Inside a regulator, cylinder gas passes through a small replaceable nozzle, which a flat nylon pad shuts from below. The datum is the roof of the chamber that the nozzle hangs from.

1. Chamber: 10 mm bore. Its roof is whole only out to 3.5 mm from the axis.
2. Hole in the roof: 4.5 mm wide for 1.5 mm, holding an O-ring of 3 mm bore and 1 mm cord; above that M4 × 0.5, tapped to 5.8 mm.
3. Gas enters that hole from drillings whose lower edges lie 5.05 mm up.
4. Pad: flat face, 3 mm across, 2.8 mm below the roof when shut; it drops 0.7 mm to open.
5. Pass 0.78 g/s of argon with 15 bar in the cylinder, but never more than 20 g/s at 207 bar, which is what the relief valve can take.
6. Bear 250 bar. Fit and remove with a socket from below.
7. Yearly need: 50,000.

The two flow limits settle the orifice at 0.6 mm. Choked argon gives about 1.1 g/s at 15 bar, with a discharge factor of 0.8, and 17 g/s at most at 207 bar. A 0.5 mm hole would pass only 0.74 g/s at 15 bar; 0.7 mm could pass 23 g/s on a full cylinder.

It is turned from C360 brass bar, with seat and orifice cut in one chucking so that they run true. The orifice ends in a land 0.8 mm across, so the gas has little area to push on. Behind it the nose widens to 2.5 mm within 0.5 mm and backs the pad if it is pressed too hard.

A 7 mm flange seats on the sound part of the roof. The 3 mm neck carries the O-ring, and the thread ends 5 mm up, just short of the gas drillings. The 5 mm hexagon leaves room for a socket in the chamber. A 1.5 mm bore from above keeps the fine drilling under 2 mm long.

CAD program (FreeCAD, mm):

```python
"""Nozzle. Its origin is on the face that seats in the body."""

from math import cos, pi, radians, sin, tan
import FreeCAD as App
import Part
from FreeCAD import Vector

M4_D = 4

NOZZLE_NECK = 3
NOZZLE_NECK_L = 1.5
NOZZLE_D = 0.6
NOZZLE_LAND = 0.8
NOZZLE_BORE = 1.5
NOZZLE_FLANGE, NOZZLE_AF, NOZZLE_HEX = 7, 5, (-2.3, -0.8)
NOZZLE_TIP, NOZZLE_TOP = -2.8, 5

# The hexagon is chamfered at 30 degrees
face = NOZZLE_AF - 0.4
lead = (NOZZLE_FLANGE - face) / 2 * tan(pi / 6)

NOZZLE_OUTSIDE = [
    (0, NOZZLE_TIP),
    (NOZZLE_LAND / 2, NOZZLE_TIP),
    (2.5 / 2, NOZZLE_HEX[0]),
    (face / 2, NOZZLE_HEX[0]),
    (NOZZLE_FLANGE / 2, NOZZLE_HEX[0] + lead),
    (NOZZLE_FLANGE / 2, 0),
    (NOZZLE_NECK / 2, 0),
    (NOZZLE_NECK / 2, NOZZLE_NECK_L),
    (M4_D / 2, NOZZLE_NECK_L),
    (M4_D / 2, NOZZLE_TOP - 0.4),
    (M4_D / 2 - 0.4, NOZZLE_TOP),
    (0, NOZZLE_TOP),
]


def turned(outline):
    points = [Vector(r, 0, z) for r, z in outline]
    profile = Part.Face(Part.makePolygon(points + points[:1]))
    return profile.revolve(Vector(0, 0, 0), Vector(0, 0, 1), 360)


nozzle = turned(NOZZLE_OUTSIDE)

corner = NOZZLE_AF / cos(pi / 6) / 2
corners = [
    Vector(corner * cos(i * pi / 3), corner * sin(i * pi / 3), NOZZLE_HEX[1])
    for i in range(6)
]
hexagon = Part.Face(Part.makePolygon(corners + corners[:1])).extrude(Vector(0, 0, NOZZLE_TIP))
around_hexagon = Part.makeCylinder(
    NOZZLE_FLANGE, -NOZZLE_TIP, Vector(0, 0, NOZZLE_HEX[1] + NOZZLE_TIP)
).cut(hexagon)

# The bore ends in the drill's cone
bore = turned([
    (0, NOZZLE_TOP),
    (NOZZLE_BORE / 2, NOZZLE_TOP),
    (NOZZLE_BORE / 2, NOZZLE_HEX[1]),
    (0, NOZZLE_HEX[1] - NOZZLE_BORE / 2 / tan(radians(59))),
])

orifice = Part.makeCylinder(NOZZLE_D / 2, -NOZZLE_TIP, Vector(0, 0, NOZZLE_TIP))

result = nozzle.cut(around_hexagon).cut(bore).cut(orifice)
Part.show(result)
```
